Between the steering servo's horn and each front wheel's arm in a model race car, this link keeps two ball centres 43.0 mm apart and lets that distance be trimmed to set the wheels parallel. At each end it joins a bought plastic rod end with an M3 thread 7.5 mm deep, whose face is 14 mm from the ball's centre and takes an M3 jam nut. The servo can push or pull with 63 N, the wheel's arm is 32 mm long, the car runs indoors, and the yearly need is 2,000.

The rod ends call for M3, and a plain 3 mm bar threaded at both ends does the whole job. A thicker middle would mean turning the ends down for no gain: 63 N on the thread's core of about 4.5 mm² is 14 MPa.

With 6 mm of thread in each end, the length is 43 − 2 × (14 − 6) = 27 mm. That leaves 1.5 mm of depth in each rod end for shortening the link.

Each thread is 10 mm long, so that all of this depth can be used: the rod end's full depth and the jam nut, which is up to 1.8 mm high, take 7.5 + 1.8 = 9.3 mm. With 8 mm threads only 2 mm would stay outside for the nut, and the link could be shortened by only 0.2 mm at each end, less than half a turn. Between the threads, 7 mm of plain bar remains to hold with pliers. The model shows the rod as a plain bar, with no threads drawn. Stainless 303 threads cleanly and needs no plating.

Both threads are right-handed, so to trim the link one ball joint comes off and its rod end is turned. One turn moves it 0.5 mm, or 0.9 degrees at the wheel.

The model, in build123d:

```python
"""Tie rod."""

import math
from build123d import *

WHEELBASE = 182
WALL = 4  # thickness of the wheel's arm
TYRE_D = 65
AXLE_Z = TYRE_D / 2
TRAIL, KINGPIN_Y = 8, 51
KINGPIN_X = WHEELBASE + TRAIL
ARM_L = 32
ARM_IN = 4
SERVO_Z = 70.5
HORN_X = 168
HORN_R = 37
HORN_BALL_Y = 5
BALL_SEAT = 4.3
ROD_END_L = 14
ROD_D = 3  # M3 thread, 10 mm long at each end, not drawn
ROD_IN = 6
HORN_BALL = (HORN_X - BALL_SEAT, HORN_BALL_Y, SERVO_Z - HORN_R)
ARM_BALL = (KINGPIN_X - ARM_L, KINGPIN_Y - ARM_IN, AXLE_Z - WALL / 2 - BALL_SEAT)
ROD_L = round(math.dist(HORN_BALL, ARM_BALL) - 2 * (ROD_END_L - ROD_IN))


def outline(corners, plane=Plane.XY):
    """A polygon of (u, v) or (u, v, corner radius)."""
    points = [c[:2] for c in corners]
    clockwise = sum(a[0] * b[1] - a[1] * b[0] for a, b in zip(points, points[1:] + points[:1])) < 0
    with BuildSketch(plane) as sketch:
        Polygon(*(points[::-1] if clockwise else points), align=None)
        for u, v, radius in (c for c in corners if len(c) == 3):
            fillet(sketch.vertices().sort_by_distance((u, v, 0))[0], radius)
    return sketch.sketch


def section(corners):
    """Half of a round piece, as (radius, z)."""
    return outline(corners, Plane.XZ)


def solid_section(profile):
    return section([(0, profile[0][1]), *profile, (0, profile[-1][1])])


def tie_rod_profile():
    r, end = ROD_D / 2, ROD_L / 2
    return [(r - 0.4, -end), (r, 0.4 - end), (r, end - 0.4), (r - 0.4, end)]


with BuildPart() as rod:
    revolve(solid_section(tie_rod_profile()), Axis.Z)

result = rod.part
```
